We need a washable cloth, 20,000 a year for the first fitting, that wipes hard floors behind a robot as it drives at 0.3 m/s. It clings to hook tape under a flat plate that runs 3.2 mm above the floor; seen from the middle of the plate's straight front edge, the plate is 196 mm wide, its sides run straight back for 9 mm, and an arc of 138 mm radius closes it 50 mm behind the front. Water drips onto the cloth through four small holes near the middle, the cloth must press lightly on the floor without slowing the robot, and nothing of it may be caught by the edges of rugs.

The cloth has to draw water sideways from four drips, hold onto hook tape and survive washing. Microfibre felt does all three without a backing or a sewn pocket.

Thickness sets the pressure. The plate leaves 3.2 mm, of which the back of a thin moulded hook tape and its glue take about 0.4 mm; the hooks themselves sink into the felt. A 4 mm felt would have its pile pressed in by 1.2 mm, three tenths. A fifth is what keeps it in touch with slightly uneven floors while the drag stays low, so the felt is 3.5 mm thick: the 2.8 mm of room presses it in by 0.7 mm.

The outline follows the plate but stays 2.5 mm inside it all round, so that no edge sticks out for a rug to catch. Laid on dead true, a cloth 0.5 mm inside would do. But 0.5 mm is too little for a cloth that is laid on by hand: a turn of 0.3 degrees uses it up at the front corners, and a hand easily misses by 2 mm. With 2.5 mm, such a miss still leaves the edge 0.5 mm inside the plate.

Bare hooks would catch a rug too. The plate's designer is therefore asked to end the hook tape 5 mm inside the plate's edge, where a cloth that lies 2 mm off still covers it.

It has no holes, hems or loops. A flat blank like this is cut from the roll on a steel-rule die, and spare cloths come off the same die.

The part in CadQuery (millimetres):

```python
"""Mop cloth before the floor presses it, drawn right against the plate, with the hook tape left out. X points forward and Z up from the floor; the middle of the plate's straight front edge is at x = -88, y = 0, and its underside at z = 3.2."""

import math

import cadquery as cq

MOP_R, MOP_FRONT, MOP_HALF = 138, -88, 98

inset = 2.5  # far enough inside the plate for a hand that misses by 2
z0, z1 = -0.3, 3.2

r, front, half = MOP_R - inset, MOP_FRONT - inset, MOP_HALF - inset
corner = -math.sqrt(r**2 - half**2)  # x where the straight sides meet the arc

result = (
    cq.Workplane("XY", origin=(0, 0, z0))
    .moveTo(front, -half)
    .lineTo(front, half)
    .lineTo(corner, half)
    .threePointArc((-r, 0), (corner, -half))
    .close()
    .extrude(z1 - z0)
)
```
